- Cross member of a tracked carrier's deck. It ties two side rails to the hull and carries one edge of a removable deck cover.
- Datum: the middle of its length, at the top face.
- The rails' inner faces are 852 mm apart. The rails are 60 mm deep, with their tops at the datum.
- The hull's side plates stand at 207 to 210 mm either side of the middle and can be notched from above.
- The cover is held down along a line 12 mm off the bearer's middle, at 115 and 345 mm either side, by M5 screws from above. A soft seal 22 mm wide lies along that line.
- Each rail loads the bearer with up to 3 kN, up or down, 60 mm beyond its end; jolts are included.
- Rain and mud. 80 a year.

Outside the hull this is a cantilever. From the hull side to the rail's middle is 276 mm, so 3 kN gives 0.83 kN m.

A 60 × 60 × 4 square tube in S235 has a section modulus of 14.5 cm³, which makes 57 MPa. It is also exactly as deep as the rails, so both faces come flush and the ends can be welded all round, which closes them against water.

The piece is sawn to 852 mm and needs no other shaping than its holes. Four M5 threads go through the top wall only, 12 mm off the middle. The 4 mm wall gives five turns of thread, enough for screws that only hold a cover down. They are tapped after welding, so that heat and spatter don't spoil them.

These threads open into the tube, and rain creeps in past their screws. Without a drain the water would stay and rust the tube from inside. So an 8 mm hole goes through the bottom wall 400 mm either side of the middle, which is outside the hull and where the bending is small: 3 kN on the remaining 86 mm gives 0.26 kN m.

The part in build123d (millimetres):

```python
"""Deck bearer. It lies along y; the origin is the middle of the tube, 30 below the datum on its top face."""

from functools import cache
from build123d import *

RAIL = (120, 60, 4)
BEARER = 60
BEARER_T = 4
BEARER_SCREW_X = 12
BEARER_SCREWS = [(BEARER_SCREW_X, y) for y in (-345, -115, 115, 345)]
DRAIN, BEARER_DRAINS = 8, [(0, y) for y in (-400, 400)]  # outside the hull
ARM_Y = 486
RAIL_IN = ARM_Y - RAIL[0] / 2


def tube_section(width, height, wall):
    with BuildSketch(mode=Mode.PRIVATE) as section:
        RectangleRounded(width, height, 2 * wall)
        RectangleRounded(width - 2 * wall, height - 2 * wall, wall, mode=Mode.SUBTRACT)
    return section.sketch


@cache
def make_deck_bearer():
    with BuildPart() as bearer:
        with BuildSketch(Plane.XZ):
            add(tube_section(BEARER, BEARER, BEARER_T))
        extrude(amount=RAIL_IN, both=True)
        with Locations([(x, y, BEARER / 2) for x, y in BEARER_SCREWS]):
            Hole(5 / 2, 2 * BEARER_T)
        with Locations([(x, y, -BEARER / 2) for x, y in BEARER_DRAINS]):  # through the bottom wall only
            Hole(DRAIN / 2, 2 * BEARER_T)
    return bearer.part


result = make_deck_bearer()
```
